Needed: 300,000 intermediate gears a year for an RC servo, each turning freely on a fixed 1.5 mm steel pin. Heights count from the servo's bottom. A 10-tooth nylon pinion (module 0.3, 20 degrees, shift +0.4) 9.3 mm away, at 24.5 to 26.55 mm, drives it at 5.2:1; it drives a 36-tooth nylon wheel (module 0.4, 25 degrees) on the same far axis, at 31.45 to 34.25 mm, at 3.6:1. Round the pin's foot stands a fixed hood, 6.2 mm across and 25.9 mm high, with a 3.2 mm boss on it up to 28.6 mm, and a fixed face lies above at 34.45 mm. The slow mesh carries about 19 N at stall, in both directions, in grease and at up to 60 °C.

The two meshes lie 5 mm apart in height, and the hood fills the space where a hub would normally be. So the gear is a cup: a 52-tooth wheel at the bottom, a wall 1.1 mm thick with a 6.7 mm hollow that clears the hood, and a 10-tooth pinion on top. One moulding carries all of it.

Acetal suits it because both partners are nylon, and it hardly swells.

The bore is 1.53 mm and 5.7 mm long, from the hub inside the cup to the top of the pinion. That length keeps the wide wheel from wobbling. The hub runs 0.05 mm above the fixed boss, with 0.1 mm free at the top.

The pinion's root is 3.2 mm across, which leaves 0.8 mm of plastic round the pin. Three pin gates in a ring fill the wheel evenly and break off in dimples on its underside.

The model, in CadQuery:

```python
"""Second gear."""

import math
import cadquery as cq

DIMPLE_DEPTH = 0.3
LEAD_IN = 0.3
STAGES = [
    (0.3, 9, 51, 0.45, 20, 0.06),
    (0.3, 10, 52, 0.4, 20, 0.05),
    (0.4, 10, 36, 0.25, 25, 0.07),  # the two slow stages have broad-footed teeth, to bear the stall torque
    (0.5, 12, 33, 0.3, 25, 0.05),  # the play in the bearings adds 0.02 to 0.04 to each backlash
]
MOTOR_CENTRES, PIN_CENTRES, OUTPUT_CENTRES = 9, 9.3, 11.25  # from the centre pin; gear 1 drops straight past the outer pin's boss
CENTRES = [MOTOR_CENTRES, PIN_CENTRES, PIN_CENTRES, OUTPUT_CENTRES]
GEAR2_Z = (24.85, 26.25, 31.1, 34.35)  # underside, top of the wheel, top of the cup, top of the pinion
CUP_D = 6.7
CUP_WALL = 1.1
CUP_HUB_Z = 28.65
GEAR_GATE_R, GEAR_GATE_D, GEAR_DIMPLE_D = (3, 4.6, 5.5, 4.8), 0.7, 1.7  # three pin gates in a ring on gears 1 to 3 and the output gear
PIN_D = 1.5
PIN_PLAY = 0.03
PIN_RUN_D = PIN_D + PIN_PLAY
PIN_BOSS_D = 3.2


def tan(degrees):
    return math.tan(math.radians(degrees))


def polar(radius, degrees):
    return radius * math.cos(math.radians(degrees)), radius * math.sin(math.radians(degrees))


def level(z):
    return cq.Workplane("XY", origin=(0, 0, z))


def involute(degrees):
    return tan(degrees) - math.radians(degrees)


def toothed(z, module, count, shift, pressure_angle, backlash=0, phase=0):
    """Involute gear outline with round roots; a tooth points along the phase angle."""
    pitch_r = module * count / 2
    base_r = pitch_r * math.cos(math.radians(pressure_angle))
    tip_r, root_r = pitch_r + module * (1 + shift), pitch_r - module * (1.25 - shift)
    foot_r = root_r + module / 4
    start_r = max(base_r, foot_r)

    def half_tooth(radius):
        thickness = math.pi / 2 + 2 * shift * tan(pressure_angle) - backlash / module
        return math.degrees(thickness / count + involute(pressure_angle) - involute(math.degrees(math.acos(min(base_r / radius, 1)))))

    # a flank is one arc, or two on the sharply curved teeth of the smallest pinions
    stations = (0, 0.5, 1) if count > 10 else (0, 0.1, 0.33, 0.65, 1)
    step, radii = 360 / count, [start_r + (tip_r - start_r) * at for at in stations]
    outline = level(z).moveTo(*polar(foot_r, phase - half_tooth(foot_r)))
    for k in range(count):
        middle = phase + k * step
        back, front = ([polar(r, middle + side * half_tooth(r)) for r in radii] for side in (-1, 1))
        front.reverse()
        if start_r > foot_r:
            outline = outline.lineTo(*back[0])
        for i in range(1, len(radii), 2):
            outline = outline.threePointArc(back[i], back[i + 1])
        outline = outline.threePointArc(polar(tip_r, middle), front[0])
        for i in range(1, len(radii), 2):
            outline = outline.threePointArc(front[i], front[i + 1])
        if start_r > foot_r:
            outline = outline.lineTo(*polar(foot_r, middle + half_tooth(foot_r)))
        next_foot = polar(foot_r, middle + step - half_tooth(foot_r))
        outline = outline.threePointArc(polar(root_r, middle + step / 2), next_foot)
    return outline.close()


def pinion_outline(z, stage):
    module, count, _, shift, pressure_angle, _ = STAGES[stage]
    return toothed(z, module, count, shift, pressure_angle, phase=180 if stage else 0)


def wheel_outline(z, stage):
    """The wheel takes the profile shift that closes the mesh at the stage's centres."""
    module, small, count, shift, pressure_angle, backlash = STAGES[stage]
    half_sum = (small + count) / 2
    working_angle = math.degrees(math.acos(module * half_sum * math.cos(math.radians(pressure_angle)) / CENTRES[stage]))
    both_shifts = half_sum * (involute(working_angle) - involute(pressure_angle)) / tan(pressure_angle)
    return toothed(z, module, count, both_shifts - shift, pressure_angle, backlash, 180 / count)


def turned(*points, x=0, y=0):
    """A solid of revolution about an upright axis at x, y, from (radius, z) points."""
    return cq.Workplane("XZ", origin=(x, y, 0)).polyline(points).close().revolve(360, (0, 0, 0), (0, 1, 0))


def pin_bore(bottom, top):
    lead, r = 0.12, PIN_RUN_D / 2
    return turned((0, bottom), (r + lead, bottom), (r, bottom + lead), (r, top), (0, top))


def gear_gates(gear):
    """Where the three pin gates of a gear lie: 0 to 2 for gears 1 to 3, 3 for the output gear."""
    return [polar(GEAR_GATE_R[gear], angle) for angle in (0, 120, 240)]


def gate_dimples(gear, face_z, way):
    """Dimples in a face that looks up (way 1) or down (way -1); each gate breaks off in one, below the face."""
    pip_r, rim_r, floor, pip_z = GEAR_GATE_D / 2, GEAR_DIMPLE_D / 2, face_z - way * DIMPLE_DEPTH, face_z - way * 0.1
    section = [(0, face_z), (rim_r, face_z), (rim_r - 0.15, floor), (pip_r + 0.1, floor), (pip_r, pip_z), (0, pip_z)]
    return [turned(*section, x=x, y=y) for x, y in gear_gates(gear)]


def make_gear_2():
    bottom, wheel_top, cup_top, top = GEAR2_Z
    ceiling, cup_r = cup_top - CUP_WALL, CUP_D / 2
    gear = wheel_outline(bottom, 1).extrude(wheel_top - bottom)
    # the cup passes over the hood and lifts the pinion
    gear = gear.union(turned((0, wheel_top), (cup_r + CUP_WALL, wheel_top), (cup_r + CUP_WALL - 0.15, cup_top - 0.5),
                             (cup_r + CUP_WALL - 0.65, cup_top), (0, cup_top)))
    gear = gear.union(pinion_outline(cup_top, 2).extrude(top - cup_top))
    gear = gear.cut(turned((0, bottom), (cup_r, bottom), (cup_r - 0.15, ceiling - LEAD_IN), (cup_r - 0.15 - LEAD_IN, ceiling),
                           (PIN_BOSS_D / 2 + 0.1, ceiling), (PIN_BOSS_D / 2, CUP_HUB_Z), (0, CUP_HUB_Z)))
    gear = gear.cut(pin_bore(CUP_HUB_Z, top))
    for dimple in gate_dimples(1, bottom, -1):
        gear = gear.cut(dimple)
    return gear


result = make_gear_2()
```
